Rear body of a small outdoor sensor that tells a tracker where the sun is. Datum: the rear face's centre; z forward, x away from the supporting bracket.

- Behind it, across a 1.5 mm gap, stands a fixed cradle. Three M3 screws pull from it at (−7, 0) and (−19, ±7.5). Three more push at (0, 0) and (−22, ±14). Together they trim the aim. Two toes of the cradle reach forward beside the body to z 20, at x −30 to −26 and y ±16 to ±26.
- In front, a Ø58 barrel screws on: M44 × 1, 8 deep, its mouth opened to Ø44.7 × 2.2 for a 1.5 mm O-ring.
- It carries a Ø41 circuit board facing forward, held by M3 screws at (0, ±16.5), with room behind for its lead.
- The 2.5 mm lead leaves toward −x through an M6 gland, 8 mm across flats. The bracket's face lies at x −30. The gland stands in an 11 mm slot there, whose round end is centred on y 0, z 10 and which is open to the front.
- No water may enter by any screw. 200 a year.

Trimming needs a stiff, flat rear face, and sealing needs blind holes. Both ask for a solid body, so I turn it from 6061, mill the outline and anodise it black.

The body is 15 mm thick, followed by a 7 mm M44 × 1 spigot with a relief for the O-ring. The board sits on the spigot's end. A pocket of Ø26 leaves room for the lead behind it, and a ring of metal for the two board screws.

The pocket's floor is 9 mm thick. The pulling screws' holes, with their drill points, end about 8 mm deep and so stay closed. The pushing screws bear on the plain rear face and need no holes.

The gland screws into a flat milled at x −28.5, where its seal can lie square. Its hole lies at z 10 and runs on into the pocket.

The Ø58 flange matches the barrel. Three lugs, 10 mm wide, reach out to radius 34.

CAD program (OpenSCAD, mm):

```openscad
// Sensor back.

$fn = 192;

PITCH = [[3, 0.5], [4, 0.7], [5, 0.8], [6, 1], [8, 1.25]];  // ISO coarse threads
EDGE = 0.3;
CORD_GROOVE = 2;  // wide
SPIGOT = 7;
FLANGE_D = 58;
BACK_T = 15;
LUG_R = 34;
LUG_W = 10;
SENSOR_THREAD = [44, 1];
BACK_POCKET = 26;
BACK_FLOOR = 9;
SUN_GLAND = 6;  // M6, on a flat under the flange
SUN_GLAND_AT = [-28.5, 0, 10];
SUN_GLAND_TAPPED = 7;
CELL_Z = BACK_T + SPIGOT;
CELL_SCREWS = [[0, -16.5], [0, 16.5]];
TRIM_SCREWS = [[-7, 0], [-19, 7.5], [-19, -7.5]];
TRIM_TAPPED = 6.3;
CUTTER_R = 3.2;
SPIGOT_CHAMFER = 0.7;
eps = 0.01;

function drill_point(d) = d / 2 / tan(59);

// A thread from the face down, drilled two pitches deeper than it is tapped unless drilled gives the depth.
module tapped_hole(d, depth, drilled = undef) {
    pitch = lookup(d, PITCH);
    core = d - pitch;
    bottom = is_undef(drilled) ? depth + 2 * pitch : drilled;
    rotate_extrude()
        polygon([
            [0, 1], [d / 2, 1], [d / 2, -depth], [core / 2, -depth],
            [core / 2, -bottom], [0, -bottom - drill_point(core)]
        ]);
}

module back_outline() {
    difference() {
        offset(r = -CUTTER_R) offset(delta = CUTTER_R) {
            circle(d = FLANGE_D);
            for (a = [0, 120, 240])
                rotate(a) translate([LUG_R - LUG_W, 0])
                    offset(r = 2) square([2 * LUG_W - 4, LUG_W - 4], center = true);
        }
        translate([SUN_GLAND_AT[0] - LUG_W, -FLANGE_D / 2])
            square([LUG_W, FLANGE_D]);
    }
}

// The flange, the threaded spigot with its relief, and the pocket.
module back_turned() {
    r = SENSOR_THREAD[0] / 2;
    relief = r - 0.8 * SENSOR_THREAD[1];
    pocket = BACK_POCKET / 2;
    rotate_extrude()
        polygon([
            [0, 0], [LUG_R + 0.5, 0], [LUG_R + 0.5, BACK_T],
            [relief, BACK_T], [relief, BACK_T + CORD_GROOVE], [r, BACK_T + CORD_GROOVE],
            [r, CELL_Z - SPIGOT_CHAMFER], [r - SPIGOT_CHAMFER, CELL_Z],
            [pocket + EDGE, CELL_Z], [pocket, CELL_Z - EDGE],
            [pocket, BACK_FLOOR], [0, BACK_FLOOR]
        ]);
}

SUN_GLAND_DRILLED = -SUN_GLAND_AT[0] - BACK_POCKET / 2 + 1;

difference() {
    intersection() {
        back_turned();
        translate([0, 0, -eps])
            linear_extrude(CELL_Z + 2 * eps) back_outline();
    }
    for (p = TRIM_SCREWS)
        translate(p) rotate([180, 0, 0]) tapped_hole(3, TRIM_TAPPED);
    for (p = CELL_SCREWS)
        translate([p[0], p[1], CELL_Z]) tapped_hole(3, 6);
    translate(SUN_GLAND_AT) rotate([0, -90, 0])
        tapped_hole(SUN_GLAND, SUN_GLAND_TAPPED, drilled = SUN_GLAND_DRILLED);
}
```
